- One of two equal beams that run across a drone's frame from landing leg to landing leg, between two plates 40 mm apart.
- Datum: the beam's middle, x along it.
- The leg sockets sit under the bottom plate. M4 screws from the top plate reach them at x = ±130 and ±155. The sockets have holes for 4 mm dowels at x = ±137.5 and ±147.5.
- Hard landing: 2,100 N up at each skid, 325 mm from the middle, shared by both beams.
- Cables with plugs of 15.6 x 8.4 mm must cross the beam's line, over most of its length.
- Room: 5.3 mm either side of the centre line (a seal, nuts); x up to ±171.
- Inside a dry bay.
- 200 a year.

A leg bends its end of the beam with 1,050 N × 183 mm = 192 N m. The beam needs all the height there is, so it is 40 mm high, 10 mm thick and 320 mm long: 7075-T6 flat bar, sawn to length.

Three windows, 26 mm high, let the cables and their plugs through: 96 mm long in the middle and 60 mm on each side. They leave strips of 7 mm above and below. Over a window the section modulus is 1,930 mm³. The moment grows toward the middle: halfway along a side window, 237 mm from the skid, it is 249 N m and gives 129 MPa. The shear bends the strips too: 525 N on each, over half the window's 60 mm, is 15.8 N m, which gives 193 MPa on a strip's 82 mm³. Together that is about 320 MPa, with no relief counted for the masses further out. 6061-T6 yields at about 270 and would be too weak for the hard landing, by some 50 MPa. So the bar is 7075-T6, which yields at about 480, 1.5 times the stress; the landing is still to be tested. This alloy corrodes more readily than 6061, but in the dry bay it can stay bare.

The ends stay solid, with 4.5 mm through holes for the leg screws and blind seats underneath for two dowels a leg. Edges are broken by 0.5 mm to spare the cables.

The model, in build123d:

```python
"""Leg rib. A beam between the plates from leg to leg, which carries packs and load; its dowels pass the bottom plate and locate the legs' sockets. Origin in the middle of its underside, z up."""

from build123d import *

UP = (Align.CENTER, Align.CENTER, Align.MIN)
SIDES = (-1, 1)
M4_CLEAR = 4.5
BREAK = 0.5
DOWEL_D = 4
DOWEL_FIT = 0.02
BAY_H = 40
LEG_X = 144
SOCKET_SCREW_X = (-14, 11)
SOCKET_SCREW_Y = 21
RIB_L, RIB_W, RIB_X, RIB_PIN_X, RIB_PIN_IN = 320, 10, sum(SOCKET_SCREW_X) / 2, 5, 3.5
RIB_WINDOWS, RIB_WINDOW_H, RIB_WINDOW_R = ((-88, 60), (0, 96), (88, 60)), 26, 6  # middle and length of the cables' ways, which pass their plugs
LEG_HOLES = [(i * (LEG_X + x), j * SOCKET_SCREW_Y) for i in SIDES for x in SOCKET_SCREW_X for j in SIDES]
RIB_SCREWS = [(x, 0) for x, y in LEG_HOLES if y > 0]
RIB_SEATS = [(i * (LEG_X + RIB_X) + s * RIB_PIN_X, 0) for i in SIDES for s in SIDES]

with BuildPart() as rib:
    Box(RIB_L, RIB_W, BAY_H, align=UP)  # 7075-T6 flat bar; 6061-T6 would yield in a hard landing
    with BuildSketch(Plane.XZ):
        for middle, length in RIB_WINDOWS:
            with Locations((middle, BAY_H / 2)):
                RectangleRounded(length, RIB_WINDOW_H, RIB_WINDOW_R)
    extrude(amount=RIB_W, both=True, mode=Mode.SUBTRACT)
    chamfer(rib.faces().filter_by(Axis.Y).edges(), BREAK)
    with Locations(*RIB_SCREWS):
        Hole(M4_CLEAR / 2)
    with Locations(*RIB_SEATS):
        Cylinder((DOWEL_D - DOWEL_FIT) / 2, RIB_PIN_IN + 1, align=UP, mode=Mode.SUBTRACT)

result = rib.part
```
